Inside a drone's battery pack a soft pouch cell of 25 x 62 x 9 mm and 25 g must stay where it is laid, on the flat plastic floor of its case, through hard landings of perhaps 100 g. The cell's long lower edges are rounded by 2 mm, the lid's inside is 11.4 mm over the floor, and at least 1.5 mm over the cell must stay free for swelling. Nothing hard may press on the pouch; 100,000 packs are built each year by hand.

Of the 11.4 mm in height, cell and swelling take 10.5, so 0.9 mm is left under the cell. A double-sided foam tape of 0.5 mm fits, holds without clamps and gives under the pouch instead of pressing on one point.

The pad is 19 x 56 mm, 3 mm inside the cell's outline all round. The cell's flat underside is 21 mm wide, so the adhesive touches only where the pouch lies flat, and a pad laid slightly askew still doesn't stick out.

At 100 g the cell pulls with 0.025 kg x 981 m/s² = 25 N. Over about 1,060 mm² that is 0.02 MPa, little for an adhesive foam.

A steel-rule die cuts the plain outline from the roll, with corners rounded to 2 mm.

The part in CadQuery (millimetres):

```python
"""Cell pad."""

import cadquery as cq

CELL = (25, 62, 9)
CELL_PAD = 0.5

result = (
    cq.Workplane("XY")
    .rect(CELL[0] - 2 * 3, CELL[1] - 2 * 3)
    .extrude(CELL_PAD)
    .edges("|Z")
    .fillet(5 - 3)
)
```
